Datum: the spindle axis at the top face; x along the cut, y to the rear.

- Job: carries a scribing head along a rod.
- Rod: 8 mm, at y 16.5, 12.5 mm below the top. Two ball bushes, 8 x 15 x 17 mm, rated 176 N each, with a 5.8 mm long spacer between them.
- Sleeve on the axis: 6.97 mm shank, clamped through 8 mm.
- Sliding pin: 5.02 mm, at x -13.
- Uprights 180 mm apart; travel at least 130 mm.
- Left upright: 15 mm thick, with a 10 mm crown round the rod and a flat back 10 mm behind the rod's axis. At that end the carriage tips back 90° and must rest there without sliding off.
- A scale plate on the spindle rises to 22 mm below the top, at y 4.5 to 5.5.
- Loads: 50 N up at the axis; 20 N along x, 125 mm above the cutter's contact.
- Dials above and below need a reading mark.
- 300 a year.

The bushes, sleeve and pin need bores true to each other, so the carriage is milled from one block of 6061-T6.

The block is 45 mm long, which leaves 135 mm of travel. Its 15 mm bore is open at both ends and has two circlip grooves. The bushes' centres are 23 mm apart: 20 x 125 / 23, plus about 30 N from the cutter, puts some 140 N on the worse bush, under its 176 N.

An 8 mm plate runs forward to the sleeve and pin holes, with a shallow index groove in its front edge. A 2.5 mm chamfer under the block clears the scale plate, which would otherwise rub on the front face.

To the left a wing passes over the upright, relieved to 10.3 mm radius. When the carriage is tipped, a 4 mm heel beside the block lands flat on the upright's back. A finger at the wing's end hooks round the outer face. The notch between them clears the upright.

The model, in build123d:

```python
"""Carriage. Origin: the spindle's axis in the top face."""

from build123d import *

INDEX_R, INDEX_DEEP = 0.75, 0.2  # turns are counted against one line on the carriage
BREAK = 0.3  # broken edges
CROWN_R = 10
ROD_Y = 16.5
ROD_Z = 60
BLOCK_LEFT, BLOCK_RIGHT, BLOCK_W, BLOCK_BOTTOM, BLOCK_CHAMFER = -25, 20, 22, 50, 2.5
PLATE_FRONT, PLATE_TOP, PLATE_T = -5.5, 72.5, 8
WING_LEFT, WING_BACK, FINGER_W, FINGER_BACK = -45, 14, 3.5, 24
NOTCH_R = 1.5  # the end mill's radius
RELIEF_R = CROWN_R + 0.3  # the wing passes over the left upright
HEEL_X = BLOCK_LEFT - 4  # a heel beside the block lands flat on that upright's back at a quarter turn
BUSH_D, BUSH_L, BUSH_GAP = 15, 17, 6  # short ball bushes 8 x 15 x 17 in an H7 bore
CLIP_GROOVE = 15.7
CLIP_SLOT = 1.1
CLIP_X = BUSH_GAP / 2 + BUSH_L
BLOCK_X = (BLOCK_LEFT + BLOCK_RIGHT) / 2
THREAD = 7
PIN_X = -13
PIN_CLEAR = 5.2
DOWN = (Align.CENTER, Align.CENTER, Align.MAX)


def rims(part, d, axis=Axis.Z):
    """The first and the last round edge of this diameter."""
    edges = part.edges().filter_by(GeomType.CIRCLE).filter_by(lambda edge: abs(2 * edge.radius - d) < 0.001).sort_by(axis)
    return [edges[0], edges[-1]]


def carriage_outline():
    """From above: the block with its heel, and the wing whose finger hooks over the upright when tipped."""
    back, finger = ROD_Y + BLOCK_W / 2, WING_LEFT + FINGER_W
    with BuildSketch() as outline:
        Polygon((WING_LEFT, PLATE_FRONT), (BLOCK_RIGHT, PLATE_FRONT), (BLOCK_RIGHT, back), (HEEL_X, back),
                (HEEL_X, WING_BACK), (finger, WING_BACK), (finger, FINGER_BACK), (WING_LEFT, FINGER_BACK), align=None)
        fillet(outline.vertices().group_by(Axis.Y)[1], NOTCH_R)
    return outline.sketch


outline, axis_z = carriage_outline(), ROD_Z - PLATE_TOP
with BuildPart() as carriage:
    extrude(outline, PLATE_T, dir=(0, 0, -1))
    with Locations((BLOCK_X, ROD_Y)):
        Box(BLOCK_RIGHT - BLOCK_LEFT, BLOCK_W, PLATE_TOP - BLOCK_BOTTOM, align=DOWN)
    chamfer(carriage.edges().filter_by(Axis.X).group_by(Axis.Z)[0], BLOCK_CHAMFER)
    chamfer(carriage.edges().group_by(Axis.Z)[-1], BREAK)
    with BuildSketch(Plane.YZ.offset(BLOCK_LEFT)), Locations((ROD_Y, axis_z)):
        Circle(RELIEF_R)
    extrude(amount=WING_LEFT - BLOCK_LEFT, mode=Mode.SUBTRACT)
    with Locations((HEEL_X, ROD_Y, axis_z)):  # the heel's flat underside
        Box(BLOCK_LEFT - HEEL_X, BLOCK_W, CROWN_R, align=Align.MIN, mode=Mode.SUBTRACT)
    with Locations(Location((BLOCK_X, ROD_Y, axis_z), (0, 90, 0))):
        Cylinder(BUSH_D / 2, BLOCK_RIGHT - BLOCK_LEFT, mode=Mode.SUBTRACT)
        with Locations(*[(0, 0, side * (CLIP_X + CLIP_SLOT / 2)) for side in (-1, 1)]):
            Cylinder(CLIP_GROOVE / 2, CLIP_SLOT, mode=Mode.SUBTRACT)
    chamfer(rims(carriage, BUSH_D, Axis.X), BREAK)
    Hole(THREAD / 2)
    with Locations((PIN_X, 0)):
        Hole(PIN_CLEAR / 2)
    with Locations((0, PLATE_FRONT + INDEX_DEEP - INDEX_R)):
        Hole(INDEX_R)

result = carriage.part
```
